One part has to hold down the edge of a solar module's frame, whether the frame is 30 or 35 mm high. Take the top of the roof rail as height zero. The frame lies on it, and so does whatever foot the clamp has. The rail's top is two strips, each 6.75 mm wide, either side of an 18.5 mm slot.

A single M8 cap screw, with a 13 mm head on a 12.7 mm washer, comes up through the slot beside the frame and pulls the clamp down. Its washer must seat 13 to 18 mm above the rail. It is tightened from above to 8 N·m, which gives 5 kN; at least 1.2 kN of that must reach the frame, wherever the frame touches.

Cover 8 to 12 mm of the frame's top, and stand no more than 6 mm above it. Across the rail there is room for 50 mm. The clamp lives outdoors for 20 years. We need 100,000 a year at low cost.

A stepped section that can be turned over serves both frames. Lip and leg are alike, 14 mm outside. Web and shelf are 20 and 25 mm, so the grip is 30 mm one way up and 35 mm the other, with the washer's seat at 14 mm both times. The lip covers 10 mm.

The profile is constant, so I extrude it in 6061-T6, saw it 40 mm long to span both strips, drill it and anodise it. The die also forms the serrations that grip the frame.

The two 8.5 mm holes lie 11 and 8.5 mm from the corner. At 11 mm on the short flat too, a frame touching only the lip's tip would get 6/31 of 5 kN, under 1 kN. At 8.5 mm it gets 1.37 kN.

The 4 mm wall is a compromise. The long shelf's skin is past yield at 8 N·m, and 10 N·m takes the whole section to about its limit, so it needs a torque wrench.

The model, in CadQuery:

```python
"""End clamp, the way up that grips a 30 mm frame. Z = 0 is the washer's seat on the shelf, 14 mm above the rail."""

import cadquery as cq

EDGE_R = 0.4  # corners of the extrusions
FRAME_LOW, FRAME_HIGH = 30, 35  # module frames that it grips
CLAMP_L, CLAMP_T = 40, 4
JAW = 14  # lip and leg, outside
JAW_BEVEL, JAW_TIP = 2.5, 2
LEG_DROP = JAW - CLAMP_T
WEB, SHELF = FRAME_LOW - LEG_DROP, FRAME_HIGH - LEG_DROP
HOLE_D = 8.5  # clearance for M8
GROOVE_AT, WEB_HOLE_AT = 11, 8.5  # from the corner of web and shelf; the shelf's hole is on its groove
GROOVE_R, GROOVE_DEPTH = 0.8, 0.2
TOOTH_PITCH, TOOTH_DEPTH, JAW_TEETH = 1.2, 0.4, 6  # serrations


def clamp_arm(span):
    """Half of the clamp: a grooved flat with a serrated jaw at its end."""
    grip = span - CLAMP_T
    end = cq.Workplane("YZ", origin=(-CLAMP_L / 2, 0, 0))
    arm = (
        end.polyline([(0, 0), (CLAMP_T, -CLAMP_T), (CLAMP_T, grip), (JAW, grip),
                      (JAW, grip + JAW_TIP), (JAW - JAW_BEVEL, span), (0, span)])
        .close()
        .extrude(CLAMP_L)
        .edges("|X")
        .filter(lambda e: e.Center().z > GROOVE_AT)
        .fillet(EDGE_R)
    )
    groove = end.moveTo(GROOVE_DEPTH - GROOVE_R, GROOVE_AT).circle(GROOVE_R).extrude(CLAMP_L)
    teeth = (
        end.pushPoints([(JAW - (i + 1) * TOOTH_PITCH, grip) for i in range(JAW_TEETH)])
        .polygon(4, 2 * TOOTH_DEPTH)
        .extrude(CLAMP_L)
    )
    return arm.cut(groove).cut(teeth)


web = clamp_arm(WEB)
shelf = clamp_arm(SHELF).rotate((0, 0, 0), (0, -1, 1), 180)
clamp = (
    web.union(shelf)
    .edges("|X")
    .sort(lambda e: e.Center().Length)[:2]
    .fillet(EDGE_R)
)

shelf_hole = cq.Workplane("XY").moveTo(0, -GROOVE_AT).circle(HOLE_D / 2).extrude(-CLAMP_T)
web_hole = cq.Workplane("XZ").moveTo(0, WEB_HOLE_AT).circle(HOLE_D / 2).extrude(-CLAMP_T)

result = clamp.cut(shelf_hole).cut(web_hole)
```
